Welded connection for a drain cock on stainless liquid tanks: one for water, one for foam concentrate. 24 a year.

- Tank walls 3 mm. In the water tank the nipple stands in a 28 mm hole, flush inside so that the tank empties fully. On the foam tank it is welded onto the outside, over an 18 mm hole.
- Cock: G3/4 female, socket 12 mm deep, with a sealing washer at the bottom of the socket; bore 15 mm; body up to 38 mm across.
- The cock must screw on fully without touching the weld.
- Only the head of the tank's own liquid, but constant wetting and now and then a knock.

It joins 304 tanks, so it is 304 too: thick tube, 28 × 4.5 mm, sawn off and threaded at one end. The 19 mm bore covers the 18 mm hole and is wider than the cock's 15, so it never throttles the drain.

The washer sits at the bottom of the socket, so the nipple must seal on its end face. The threaded end is therefore 16 mm long, 13 mm of it thread, for a 12 mm socket: the cock bottoms on the washer before it can reach the shoulder. A 3 mm groove at the shoulder lets the threading tool run out; the wall there is still 2.4 mm.

Behind the shoulder are 20 mm of plain tube. Even let in flush through a 3 mm wall, 17 mm remain outside, which keeps the cock and the thread away from the weld.

The model, in build123d:

```python
"""Threaded nipple. Its plain end is welded on."""

import math
from build123d import *

G_THREE_QUARTER = (26.44, 1.814)
TANK_NIPPLE = ((28, 4.5), G_THREE_QUARTER, 16, 20)


def outline(points, *rounds):
    """A polygon; rounds are (radius, numbers of corners)."""
    with BuildSketch() as sketch:
        Polygon(*points, align=None)
        for radius, corners in rounds:
            fillet([sketch.vertices().sort_by_distance(Vector(points[k]))[0] for k in corners], radius)
    return sketch.sketch


def turned(points, *rounds, mode=Mode.ADD):
    """A body of revolution about Z from points (radius, z)."""
    revolve(Plane.XZ * outline(points, *rounds), Axis.Z, mode=mode)


def thread_relief(thread):
    """Diameter and width of the groove that a thread runs out in."""
    d, pitch = thread
    return round(d - 1.4 * pitch, 1), math.ceil(1.5 * pitch)


def threaded_tube(tube, thread, run, plain):
    """A tube with a male thread above its shoulder at z = 0."""
    outside, bore, r, (root, wide) = tube[0] / 2, tube[0] / 2 - tube[1], thread[0] / 2, thread_relief(thread)
    turned([(bore, -plain), (outside, -plain), (outside, 0), (root / 2, 0), (root / 2, wide), (r, wide), (r, run - 1), (r - 1, run), (bore, run)])


nipple = TANK_NIPPLE

with BuildPart() as part:
    threaded_tube(*nipple)

result = part.part
```
